- Function: caps the upright ram of a lifting axis. If the ram drops too far, buffers under this part catch it. It also holds the strap that leads a cable chain to the ram.
- Datum: ram's axis, on its closed upper end.
- Ram end: 110 mm square, M8 threads at (±35, ±35), and a 40 mm opening in the middle for a hose and a cable in a grommet made for a 24 mm hole.
- Buffers: two, 40 mm diameter and 40 mm high, with M8 studs 10 mm long, hanging at (±79, 58) over fixed blocks.
- Strap: 8 mm thick, lies on top, held by M8 screws at (−56, 68) and (−20, 68).
- Drop: 100 J for both buffers. Each is rated for 100 J within half its height, which takes 10 kN at the end of that stroke; 50 J takes 10 / √2, so about 7 kN upward on each.
- Nothing limits the outline above the ram.
- 40 pieces a year.

The buffers hang outside the ram's square, so the cap has to overhang it. A flat S235 plate of 240 x 170 mm covers both buffers and the strap's screws, and is laser-cut.

In a drop the buffers push the overhang up while the screws hold the ram. Each buffer acts 44 mm outside the nearest screws. It sits near the rear edge, so only the rear half of the width is counted on: 85 mm, less a counterbore of 15 mm. The stress is then about 7,000 x 44 / (70 x 12² / 6) = 183 MPa at 12 mm thickness, under the 235 MPa at which S235 yields. That thickness also takes the full 10 mm of the buffer studs and lets the strap be screwed on without nuts.

The four M8 heads are sunk 8.5 mm. The 3.5 mm left under each head carries its share of the pull, about 8.4 kN at each of the rear two, at some 60 MPa in shear. A 24 mm hole in the centre takes the grommet.

The model, in CadQuery:

```python
"""Top plate."""

import cadquery as cq

M8 = 8
M8_CLEAR = 9
M8_SINK = 15


def grid(xs, ys):
    return [(x, y) for x in xs for y in ys]


def pair(distance, middle=0):
    return [middle - distance / 2, middle + distance / 2]


TOP_L = 240
TOP_W = 170
TOP_T = 12
TOP_SCREWS = grid(pair(70), pair(70))
HOSE_HOLE = 24
Z_STOP_X = 79
HIGH_BUFFERS = grid(pair(2 * Z_STOP_X), [58])
HANGER_SCREWS = grid(pair(36, -38), [68])

radius = 8

result = (
    cq.Workplane("XY")
    .box(TOP_L, TOP_W, TOP_T, centered=(True, True, False))
    .edges("|Z")
    .fillet(radius)
    .faces(">Z")
    .workplane(origin=(0, 0, TOP_T))
    .pushPoints(TOP_SCREWS)
    .cboreHole(M8_CLEAR, M8_SINK, 8.5)
    .pushPoints(HIGH_BUFFERS + HANGER_SCREWS)
    .hole(M8)
    .pushPoints([(0, 0)])
    .hole(HOSE_HOLE)
)
```
